Each end of our warehouse robot is an arc about its centre. This part holds the bumper and the lower edge of the end cover there. Heights are from the floor, angles from the robot's long axis.

It stands on a steel floor plate with its top at 31 mm and its edge at radius 531.5 mm. The bumper's rail, 30 mm high, lies against radius 531.5 with its middle at 46 mm, and takes M5 screws at ±9, ±26 and ±42 degrees. A sensor lead leaves it at 45.5 degrees through an 8 mm hole. The cover's inner face has the same radius; it starts at 68 mm and takes M5 screws at 78 mm, at 0 and ±17 degrees.

Docking at 0.1 m/s with 1,195 kg brings 6 J, which the soft bumper spreads over 15 mm: about 0.8 kN at the peak. Nobody can reach behind with a spanner. 4,000 a year.

Everything that mates with this part lies on one radius, so a single rolled strip serves bumper and cover. It is S355, which welds to the floor plate, laser-cut flat and rolled to 531.5 mm outside, over 48 degrees to each side.

The strip is 5 mm thick. A blow of 0.8 kN, 15 mm above the weld, bends it with 12 Nm; over 100 mm of its length that is about 29 MPa. The same thickness gives an M5 thread six turns, so all screws go in from outside without nuts.

The strip ends at 64 mm, below the cover. Only three tabs, each 6 degrees wide, rise to 88 mm behind the cover's screws. The holes are drilled and tapped in a jig after welding, because rolling and welding would shift them.

The part in OpenSCAD (millimetres):

```openscad
// Rim. A rolled strip on the floor plate's end, behind the bumper; its tabs hold the end cover. z = 0 is the floor plate's top, 31 mm above the floor.

$fn = 96;

CLEARANCE = 25;
END_WALL = 3.5;
SKIN_R = 535;
COVER_SCREW_ANGLES = [-17, 0, 17];
COVER_SCREW_Z = 78;
EDGE_H = 42;
RAIL_Z = CLEARANCE + EDGE_H / 2;
RAIL_SCREW_ANGLES = [-42, -26, -9, 9, 26, 42];
EDGE_LEAD_ANGLE = 45.5;
EDGE_LEAD_HOLE = 8;
INNER_R = SKIN_R - END_WALL;
FLOOR_T = 6;
STRIP_T = 5;
FLOOR = CLEARANCE + FLOOR_T;
RIM_TOP = 64;
RIM_TAB_TOP = 88;
RIM_TAB_ARC = 3;
RIM_ARC = 48;
eps = 1;

// The gaps beside and between the tabs, from one angle to the next.
GAP_STARTS = concat([-RIM_ARC - eps], [for (a = COVER_SCREW_ANGLES) a + RIM_TAB_ARC]);
GAP_ENDS = concat([for (a = COVER_SCREW_ANGLES) a - RIM_TAB_ARC], [RIM_ARC + eps]);

module oblong(x0, x1, y0, y1) {
    translate([x0, y0]) square([x1 - x0, y1 - y0]);
}

// Revolves a section about z between two angles.
module swept(start, end) {
    rotate([0, 0, start])
        rotate_extrude(angle = end - start, $fn = 720)
            children();
}

// A hole through the curved strip, reaching so far to both sides of its outer face.
module radial_hole(diameter, reach, angle, z) {
    rotate([0, 0, angle])
        translate([INNER_R, 0, z])
            rotate([0, 90, 0])
                cylinder(d = diameter, h = 2 * reach, center = true);
}

difference() {
    swept(-RIM_ARC, RIM_ARC)
        oblong(INNER_R - STRIP_T, INNER_R, 0, RIM_TAB_TOP - FLOOR);

    for (i = [0 : len(GAP_STARTS) - 1])
        swept(GAP_STARTS[i], GAP_ENDS[i])
            oblong(INNER_R - STRIP_T - eps, INNER_R + eps, RIM_TOP - FLOOR, RIM_TAB_TOP - FLOOR + eps);

    for (a = RAIL_SCREW_ANGLES)
        radial_hole(5, STRIP_T + 1, a, RAIL_Z - FLOOR);
    for (a = COVER_SCREW_ANGLES)
        radial_hole(5, STRIP_T + 1, a, COVER_SCREW_Z - FLOOR);
    radial_hole(EDGE_LEAD_HOLE, STRIP_T + 1, EDGE_LEAD_ANGLE, RAIL_Z - FLOOR);
}
```
